This flexible wall separates two water pressures in a regulator and lets its centre move 1.5 mm up and 0.5 mm down with very little force. Heights are from the joint plane, in the working position. Outside, it is clamped on the plane under a 0.8 mm gap, with a groove 1.6 mm deep between radii 16.75 and 19.25 mm; below the plane, past an edge rounded to 1 mm, it may roll on a 32 mm wall down to -3.2 mm, where a slope leads in to a floor at -4.6 mm, 28 mm across. Inside, it lies on a 22.4 mm plate with a 2.4 mm edge radius, its top at 0.7 mm and a skirt down to -4.0 mm, around an 8.6 mm hub, under a retainer that leaves 0.8 mm, and 1.5 mm within 12.4 mm diameter. The higher pressure is above, 13 kPa at work and 16 bar at worst, with water or 50% glycol at -10 to 120 °C; the yearly need is 100,000.

EPDM stands hot water and glycol. I compression mould it with an even 0.8 mm wall, which fills both clamping gaps.

The fold hangs into the 4.8 mm space between plate and wall, six wall thicknesses wide, so it rolls instead of stretching. It bulges toward the low-pressure side, and pressure keeps it open against both walls. At 16 bar the free bend, about 1.9 mm in mean radius, sees 1.6 × 1.9 / 0.8 = 3.8 MPa. Plain EPDM of 50 Shore A can't carry that alone: it stretches, by about 20%, until the wall, slope, floor and plate skirt back it. The centre is then at its lower stop, where the skirt leaves only 0.1 mm above the floor. At working pressure the fold hangs free. Its underside is at -4.1 mm; it sinks half as far as the centre, so it stays clear of the flat floor, though at the lower stop it may just touch the slope.

I mould it in the working position, so the fold is unstrained there and leaves the force to the regulator's spring. As the centre rises, the fold pulls it back by an estimated 0.8 N per mm.

Both rims end in beads, 2.0 mm high outside and 1.9 mm inside, which the grooves squeeze by 20%. The outer bead is 1.5 mm wide in its 2.5 mm groove, which gives the rubber room to spread.

The part in CadQuery (millimetres):

```python
"""Diaphragm. A rolling fold between two beads, which are drawn free and squeezed by a fifth."""

import cadquery as cq

ROOM_R = 16
BEAD_R = 18
BEAD_GROOVE_H = 1.6
WEB_Z, WEB_T, FOLD_Z, CLAMP_EDGE = 0.7, 0.8, -4.1, 1
TUBE_HUB_D = 8.6
PLATE_D = 22.4
PLATE_T = 0.8
PLATE_BEND = 1.6
RECESS_H = 0.7


def turned(corners):
    """The solid of a closed profile about the z axis."""
    points = [corner[:2] for corner in corners]
    section = cq.Sketch().polygon(points + points[:1])
    for r, z, radius in (corner for corner in corners if len(corner) == 3):
        section = section.reset().vertices(cq.selectors.NearestToPointSelector((r, z, 0))).fillet(radius)
    return cq.Workplane("XZ").placeSketch(section.reset()).revolve(360, (0, 0, 0), (0, 1, 0))


t, hub, rim, fold, lip = WEB_T, TUBE_HUB_D / 2, PLATE_D / 2, FOLD_Z, 0.5
bend, roll = PLATE_BEND + PLATE_T, (ROOM_R - rim) / 2 - 0.1
bead_in, bead_out, bead_top, hub_top = BEAD_R - 0.75, BEAD_R + 0.75, BEAD_GROOVE_H / 0.8, WEB_Z + (t + RECESS_H) / 0.8
under = [(hub, WEB_Z), (rim, WEB_Z, bend), (rim, fold, roll), (ROOM_R, fold, roll), (ROOM_R, 0, CLAMP_EDGE), (bead_out, 0)]
outer_bead = [(bead_out, bead_top, lip), (bead_in, bead_top, lip), (bead_in, t)]
over = [(ROOM_R - t, t, CLAMP_EDGE + t), (ROOM_R - t, fold + t, roll - t), (rim + t, fold + t, roll - t), (rim + t, WEB_Z + t, bend + t)]
inner_bead = [(hub + 1.2, WEB_Z + t), (hub + 1.2, hub_top, lip), (hub, hub_top, lip)]

result = turned(under + outer_bead + over + inner_bead)
```
